- Holds the servo that turns a robot's neck through a pair of gears.
- Origin: the servo's output axis; x along its case.
- Servo: case 40.4 x 20 mm, its middle at x = -10.1. Its ears are 54.5 mm long, with holes 49.5 x 10 mm apart.
- Support: four hanging pillars with M4 threads, 7 mm across flats, at x = ±16, y = ±28.
- Alignment: the gear on the servo has its own journal in a bush above. That bush sets the axis, and the servo must be free to shift by 0.5 mm before it is tightened.
- Room: the column's posts leave y = -35 to 35.
- Load: 3.2 N m at the output, or 25 N at each pillar.
- Quantity: 60 a year.

If this plate also fixed the servo's position, it would fight the bush that already does so. The plate only has to hold torque, so it can be a plain laser-cut sheet, 2 mm aluminium.

The pillar holes are 5.5 mm for M4 screws, which lets the plate float by 0.75 mm each way. The gear's journal finds its bush first, then the four screws are tightened.

The servo drops through a 40.9 x 20.5 mm opening and rests on its ears, with four 3.4 mm holes for M3 screws. Its output is off-centre, so one ear would overhang a plate that is symmetrical about the pillars. A tongue 28 mm wide carries that ear out to x = -39.

Across the column the plate measures 68 mm, which leaves 1 mm to each post and 6 mm from each pillar's axis to the edge.

The part in CadQuery (millimetres):

```python
"""Servo plate. In the servo's frame: its case lies along x."""

import cadquery as cq

CLEAR = {3: 3.4, 4: 4.5, 5: 5.5, 6: 6.6}  # clearance holes, ISO 273 medium


def both_sides(*points):
    """Each point and its mirror image in x."""
    return [(side * x, *rest) for x, *rest in points for side in (-1, 1)]


SHEET = 2  # aluminium brackets
SERVO = (40.4, 20)
SERVO_AXIS = 10.1
SERVO_EARS = 54.5
SERVO_PITCH = (49.5, 10)
SERVO_POSTS = both_sides((28, 16), (28, -16))


def grid(pitch, at=(0, 0)):
    return [(at[0] + i * pitch[0] / 2, at[1] + j * pitch[1] / 2) for j in (-1, 1) for i in (-1, 1)]


SERVO_MIDDLE = SERVO_AXIS - SERVO[0] / 2
SERVO_HOLES = grid(SERVO_PITCH, (SERVO_MIDDLE, 0))

(wide, long), ear = (max(abs(v) for v in column) for column in zip(*SERVO_POSTS)), SERVO_MIDDLE - SERVO_EARS / 2

window = (
    cq.Workplane("XY")
    .center(SERVO_MIDDLE, 0)
    .rect(SERVO[0] + 0.5, SERVO[1] + 0.5)
    .extrude(SHEET)
    .edges("|Z")
    .fillet(0.8)
)

plate = (
    cq.Workplane("XY")
    .rect(2 * long + 12, 2 * wide + 12)
    .extrude(SHEET)
    .union(cq.Workplane("XY").center((ear - 2) / 2, 0).rect(2 - ear, SERVO[1] + 8).extrude(SHEET))
    .edges("|Z")
    .fillet(4)
    .cut(window)
    .faces(">Z")
    .workplane(origin=(0, 0, SHEET))
    .pushPoints([(y, x) for x, y in SERVO_POSTS])
    .hole(CLEAR[5])  # wide, so that the gear's journal places the servo
    .pushPoints(SERVO_HOLES)
    .hole(CLEAR[3])
)

result = plate
```
